The upper skin of our drone's outer wing is 1.1 mm polycarbonate and would flutter and dent by itself. I want light stiffeners under it, five per wing, all the same: 400 a year.

Measured along the span from the aircraft's centre, each one lies between two ribs, whose faces at x 732 and 1,968 mm can't be notched but hold the skin. Ribs that can be notched for it stand at 800, 1,120, 1,400 and 1,716. The skin runs straight along each line. At 3.8 g a stiffener carries 0.14 N per mm of its length. Inside, the wing gets thinner outboard, down to about 26 mm at the outer end of the rearmost line. It's dry in there, with some damp.

Each stiffener is a small beam over spans of up to 320 mm, with one straight edge glued to the skin. A strip on edge gives the most stiffness for its weight, so I cut it from 3 mm birch plywood and varnish it.

It is 1,234 mm long, 1 mm clear at each end, where the skin ties it to the rib. The depth tapers from 16 mm inboard to 10 mm outboard, as the wing does, which leaves most of the 26 mm free at the thin end.

The span from 1,400 to 1,716 decides. Its moment is 0.14 × 316² / 8 = 1,750 N mm, and the strip is 12 mm deep there: 1,750 / 72 = 24 MPa, against roughly 40 for the plywood along its face grain. That grain must run the length of the strip: across it the plywood has only some 25, which leaves no margin. With a plain taper and no holes, all ten are alike and nest tightly on a sheet.

CAD program (FreeCAD, mm):

```python
"""Outer stringer. x runs outboard from its inboard end, which lies 733 mm from the aircraft's centre; y runs into the wing from the edge glued to the skin."""

import FreeCAD as App
import Part
from FreeCAD import Vector

PLY = 4
ROOT_X = 232
STRINGER_T = 3
FITTING_RIB_T = 10
BOOM_RIB_T = 14
MIDDLE_RIB_X = 1400
OUTER_RIB_X = 1970
BOOM_X = 725
STRINGERS = {"Inner stringer": ((ROOT_X + FITTING_RIB_T + 1, BOOM_X - BOOM_RIB_T / 2 - 1), (12, 12)),
             "Outer stringer": ((BOOM_X + BOOM_RIB_T / 2 + 1, OUTER_RIB_X - PLY / 2 - 1), (16, 10)),
             "Lower stringer": ((BOOM_X + BOOM_RIB_T / 2 + 1, MIDDLE_RIB_X - PLY / 2 - 1), (12, 12))}
name = "Outer stringer"

(x0, x1), depths = STRINGERS[name]
z = -STRINGER_T / 2
profile = Part.makePolygon([Vector(0, 0, z), Vector(x1 - x0, 0, z), Vector(x1 - x0, depths[1], z),
                            Vector(0, depths[0], z), Vector(0, 0, z)])
strip = Part.Face(profile).extrude(Vector(0, 0, STRINGER_T))

result = strip
Part.show(result)
```
